- Holds the upper ends of a left and a right spring-damper on an off-road work vehicle's frame. Two of these stand either side of the damper eyes.
- Datum: the vehicle's centre line, at the top of two steel box rails. The rails are 30 mm wide, centred 70 mm either side.
- Damper bolts: M10, 140 mm either side, 15 mm above the rails.
- Each damper pushes with 3.7 kN at full bump, shared by two of these, inward and upward at about 43°.
- A cover lies 30 mm above the rails, from 155 mm outward.
- Mud and rain.
- 40 a year.

Each bolt hole takes half of 3.7 kN, about 1.9 kN, of which 1.3 kN points up. The hole overhangs the rail's outer edge by 140 − 85 = 55 mm, so the plate is a short cantilever at each end.

A flat strip of S355, laser cut and welded to both rails, does this without a bend. It is 5 mm thick, 312 mm long and 29 mm high, which just clears the cover. At the rail's edge the bending stress is 1300 × 55 / (5 × 29² / 6) = 102 MPa, well under the steel's 355.

One plate spans both sides, so when both wheels rise together the dampers' inward pushes cancel within it and don't load the welds. The 10.3 mm holes keep at least 8.8 mm of steel round them, and the corners are rounded to 10 mm.

The part in build123d (millimetres):

```python
"""Damper plate. It lies flat, with x across the vehicle from its centre line and y up from the ground; the top of the rails is at y = 719."""

from build123d import *

DAMPER_TOP = (140, 734)
TUBE = 30
UPPER_Z = 704
FRAME_TOP = UPPER_Z + TUBE / 2
PLATE_T = 5
Z = Vector(0, 0, 1)
HANGING = (Align.CENTER, Align.CENTER, Align.MAX)
CUT = Mode.SUBTRACT


def both_sides(points):
    """A symmetric outline from its +x half."""
    return [*points, *[(-p[0], *p[1:]) for p in reversed(points)]]


def outline(points, plane=Plane.XZ):
    """A closed sketch. A point's third number is its corner: a radius, or a chamfer if negative."""
    with BuildSketch(plane) as sketch:
        Polygon(*[p[:2] for p in points], align=None)
        for u, v, *corner in points:
            if corner and corner[0]:
                vertex = sketch.vertices().sort_by_distance((u, v, 0))[0]
                (fillet if corner[0] > 0 else chamfer)(vertex, abs(corner[0]))
    return sketch.sketch


def drill(places, d, depth=None):
    """Holes from each place down its -z; through everything if no depth is given."""
    with Locations(*places):
        if depth:
            Cylinder(d / 2, depth, align=HANGING, mode=CUT)
        else:
            Cylinder(d / 2, 4000, mode=CUT)


x, z = DAMPER_TOP
with BuildPart() as part:
    extrude(outline(both_sides([(x + 16, z + 14, 10), (x + 16, FRAME_TOP, 10)]), Plane.XY), PLATE_T, dir=Z)
    drill([(-x, z), (x, z)], 10.3)

result = part.part
```
